On top of the mower's chassis lid we need a small housing for the controls: a large stop button, a main switch and a start button.

From the ground under the rear axle, x forward, the lid's flat top is at z=260 mm, with blind bosses for 4.2 mm screws at (−92,±56). A trough 20 mm wide, with its floor at z=252.5, runs back along y=0 from x=−105 and drains through the lid's rear edge. The stop button is 29 × 72 mm with 5 mm corners, centred at (−115,0). It moves 3 mm down. A flange 2 mm wider all round stops it upward at z=270, and it must not jam when pressed at one end.

Both switches have 12 mm threads, reach 15 mm below their panel and take nuts 14 mm across flats. They sit at (−64,0) and (−72,−22). The outer cover moves round the housing, so stay within x=−145 to −39 and y=±71. Rain falls on it. 4,000 a year.

The housing stands on the lid, so the moving cover never touches it. Its box is 92 × 96 mm and the screw ears reach y=±62, inside the space allowed.

I mould it in ASA with 2.2 mm walls, open underneath, parted at its foot.

The stop button slides in a collar that hangs from the top at z=277 down to z=270. Its lower edge is the stop for the button's flange. The gap is about 0.2 mm at the long sides and 0.5 mm at the ends, so the button can rock when pressed at one end and still go down. The collar's lowest millimetre widens to lead the button in and to clear the root of its flange. Rain that runs in through the gap drains by the lid's trough, which passes under the housing's rear wall.

The switches need depth, so their panel is a raised block with its top at z=287. Their bodies then end 12 mm above the lid. The block's inside corner is kept tight so that the nuts can turn.

The model, in build123d:

```python
"""Console."""

import math
from build123d import *

WALL = 3
DRAFT = math.tan(math.radians(1))
CLEAR = 4.6


def sides(*points):
    """Each point on the right and on the left."""
    return [(p[0], side * p[1], *p[2:]) for p in points for side in (-1, 1)]


def oblong(x, y, length, width, r=0):
    return tuple((x + a * length / 2, y + b * width / 2, r) for a, b in ((-1, -1), (1, -1), (1, 1), (-1, 1)))


def outline(points, grow=0.0):
    """A closed line through corners (u, v) or (u, v, radius), moved outward by grow."""
    corners = [Vector(p[0], p[1]) for p in points]
    hand = math.copysign(1, sum(a.cross(b).Z for a, b in zip(corners, corners[1:] + corners[:1])))
    ends = []
    for k, c in enumerate(corners):
        a, b = (c - corners[k - 1]).normalized(), (corners[(k + 1) % len(corners)] - c).normalized()
        turn = math.atan2(a.cross(b).Z, a.dot(b))
        c += Vector(a.Y + b.Y, -a.X - b.X) * (hand * grow / (1 + a.dot(b)))
        r = max(points[k][2] + grow * hand * math.copysign(1, turn), 0.2) if len(points[k]) > 2 and points[k][2] else 0
        reach = r * abs(math.tan(turn / 2))
        ends.append((c - a * reach, c + (b - a).normalized() * (r / math.cos(turn / 2) - r), c + b * reach) if r else (c,))
    edges = []
    for end, following in zip(ends, ends[1:] + ends[:1]):
        edges += [Edge.make_three_point_arc(*end)] if len(end) > 1 else []
        edges.append(Edge.make_line(end[-1], following[0]))
    return Wire(edges)


def drafted(points, z0, z1, grow0=0.0, grow1=None, plane=Plane.XY):
    """An outline raised from z0 to z1; unless told otherwise it narrows by one degree a side."""
    grow1 = grow0 - abs(z1 - z0) * DRAFT if grow1 is None else grow1
    if grow0 == grow1:
        return Solid.extrude(plane.offset(z0) * Face(outline(points, grow0)), plane.z_dir * (z1 - z0))
    return Solid.make_loft([plane.offset(z) * outline(points, grow) for z, grow in ((z0, grow0), (z1, grow1))], ruled=True)


def peg(at, z0, z1, d0, d1=None, plane=Plane.XY):
    """A boss, pin or hole from z0 to z1; unless told otherwise it narrows by one degree a side."""
    d1 = d0 - 2 * abs(z1 - z0) * DRAFT if d1 is None else d1
    base = Plane(plane.from_local_coords((at[0], at[1], z0)), x_dir=plane.x_dir, z_dir=plane.z_dir * math.copysign(1, z1 - z0))
    return Solid.make_cylinder(d0 / 2, abs(z1 - z0), base) if d0 == d1 else Solid.make_cone(d0 / 2, d1 / 2, abs(z1 - z0), base)


def bore(at, z0, z1, d, plane=Plane.XY):
    return peg(at, z0, z1, d, d, plane)


def rounded_off(solid, end, radius):
    """A body with the edge round its lowest (0) or highest (-1) face rounded."""
    return solid.fillet(radius, solid.faces().sort_by(Axis.Z)[end].edges())


def inside_corners(piece):
    """The edges in which two faces of a piece meet in a sharp inside corner."""
    flanks = {}
    for face in piece.faces():
        for edge in face.edges():
            flanks.setdefault(edge, []).append((edge, face))
    pairs = [pair for pair in flanks.values() if len(pair) == 2]
    return ShapeList(edge for (edge, a), (_edge, b) in pairs if a.normal_at(edge @ 0.5).cross(b.normal_at(edge @ 0.5)).dot(edge % 0.5) < -0.3)


DOME_Z = 260
SWITCH_AT, START_AT = (-64, 0), (-72, -22)
CONSOLE_X, CONSOLE, CONSOLE_Z, CONSOLE_WALL = -92, (92, 96), 277, 2.2
CONSOLE_SCREWS = sides((CONSOLE_X, 56))
SWITCH_BLOCK, SWITCH_Z = oblong(-68, 0, 30, 70, 4), 287
STOP_X = -115
STOP = (29, 72)
STOP_FLANGE_Z = 270
STOP_COVE = 1  # the button's inside corners

base, mouth, w = oblong(CONSOLE_X, 0, *CONSOLE, 10), oblong(STOP_X, 0, STOP[0], STOP[1] + 0.6, 5), CONSOLE_WALL  # pressed at one end, the button rocks
with BuildPart() as console:
    add(rounded_off(drafted(base, DOME_Z, CONSOLE_Z), -1, 3))
    add(rounded_off(drafted(SWITCH_BLOCK, CONSOLE_Z - 1, SWITCH_Z, 0.5, -0.3), -1, 2))
    add([drafted(oblong(x, math.copysign(abs(y) - 3, y), 13, 18, 5), DOME_Z, DOME_Z + WALL) for x, y in CONSOLE_SCREWS])
    add(drafted(base, DOME_Z, CONSOLE_Z - w, -w), mode=Mode.SUBTRACT)
    add(drafted(mouth, CONSOLE_Z - 1, STOP_FLANGE_Z, 2.1))  # guides the stop button
    fillet(inside_corners(console), w / 2)
    add(rounded_off(drafted(SWITCH_BLOCK, CONSOLE_Z - w - 1, SWITCH_Z - w, 0.5 - w, -0.2 - w), -1, 0.5), mode=Mode.SUBTRACT)  # the switches' nuts turn clear of this corner
    add(drafted(mouth, STOP_FLANGE_Z, CONSOLE_Z, 0.25, 0.18), mode=Mode.SUBTRACT)
    add(drafted(mouth, STOP_FLANGE_Z, STOP_FLANGE_Z + STOP_COVE, STOP_COVE, 0), mode=Mode.SUBTRACT)  # leads the button in, and clears the root of its flange
    add([bore(p, SWITCH_Z - w - 1, SWITCH_Z, 12.2) for p in (SWITCH_AT, START_AT)] + [bore(p, DOME_Z, DOME_Z + WALL, CLEAR) for p in CONSOLE_SCREWS], mode=Mode.SUBTRACT)

result = console.part
```
